Holds a drone's wooden propeller on its motor shaft, at the very top of the rotor. Heights are from the nut's seat.

1. The shaft ends in an M8 × 1.25 right-hand stud that reaches 9.2 mm above the seat.
2. The seat rests on disc springs, 15 mm outside and 8.2 mm inside, and holds them down with 980 N.
3. Dowels carry the propeller's torque, so the nut only clamps.
4. It must not unwind at up to 3,200 rpm, even when the springs have slackened. A bought nylon pellet, 3 mm across and 4.5 mm long, is to drag on the stud's thread.
5. Crews change propellers outdoors with a 2.8 mm steel bar as their only tool.
6. Nothing above limits its height. Quantity: 40 a year.

It is a round part with one thread, so it is turned from 16 mm bar in 6061-T6. That diameter covers the 15 mm springs.

The M8 thread is 11.5 mm deep, so the stud never bottoms before the springs are pressed. Over some 8 mm of full thread, 980 N is a light load.

The pellet's hole is 2.9 mm, for a press fit, and lies 4.5 mm up in the straight skirt. The wall there is (16 − 8) / 2 = 4 mm, so a 4.5 mm pellet pressed in flush stands 0.5 mm into the thread.

Above the skirt the nut curves in to a 7 mm tip at 23 mm. The bar's 3 mm cross hole is at 19 mm, in solid metal over the thread. Each mouth has a 5 mm spot face, 9.6 mm apart across the nose, so the drill starts and leaves square instead of on the curve.

The part in build123d (millimetres):

```python
"""Spinner nut."""

from build123d import *

STUD_D = 8
PELLET_HOLE = 2.9
PELLET_Z = 4.5
NUT_D, NUT_H, NUT_SKIRT, NUT_TIP, NUT_TAP, TOMMY_D, TOMMY_Z = 16, 23, 10, 7, 11.5, 3, 19
SPOT_D, SPOT_FLATS = 5, 9.6  # spot faces at both mouths of the cross hole, so that its drill starts and ends square
UP = (Align.CENTER, Align.CENTER, Align.MIN)
SIDES = (-1, 1)
NUT_ARC = 24

with BuildPart() as nut:
    with BuildSketch(Plane.XZ):
        with BuildLine():
            Polyline((NUT_TIP / 2, NUT_H), (0, NUT_H), (0, 0), (NUT_D / 2, 0), (NUT_D / 2, NUT_SKIRT))
            RadiusArc((NUT_D / 2, NUT_SKIRT), (NUT_TIP / 2, NUT_H), -NUT_ARC)
        make_face()
    revolve(axis=Axis.Z)
    with Locations(Plane(z_dir=(0, 0, -1), origin=(0, 0, 0))):
        Hole(STUD_D / 2, NUT_TAP)
        Hole(6.8 / 2, NUT_TAP + 2)
    with Locations((0, 0, TOMMY_Z)):
        Cylinder(TOMMY_D / 2, NUT_D, rotation=(90, 0, 0), mode=Mode.SUBTRACT)
    with Locations(*[Plane((0, s * SPOT_FLATS / 2, TOMMY_Z), z_dir=(0, s, 0)) for s in SIDES]):
        Cylinder(SPOT_D / 2, NUT_D / 2, align=UP, mode=Mode.SUBTRACT)
    with Locations((0, 0, PELLET_Z)):
        Cylinder(PELLET_HOLE / 2, NUT_D, rotation=(-90, 0, 0), align=UP, mode=Mode.SUBTRACT)

result = nut.part
```
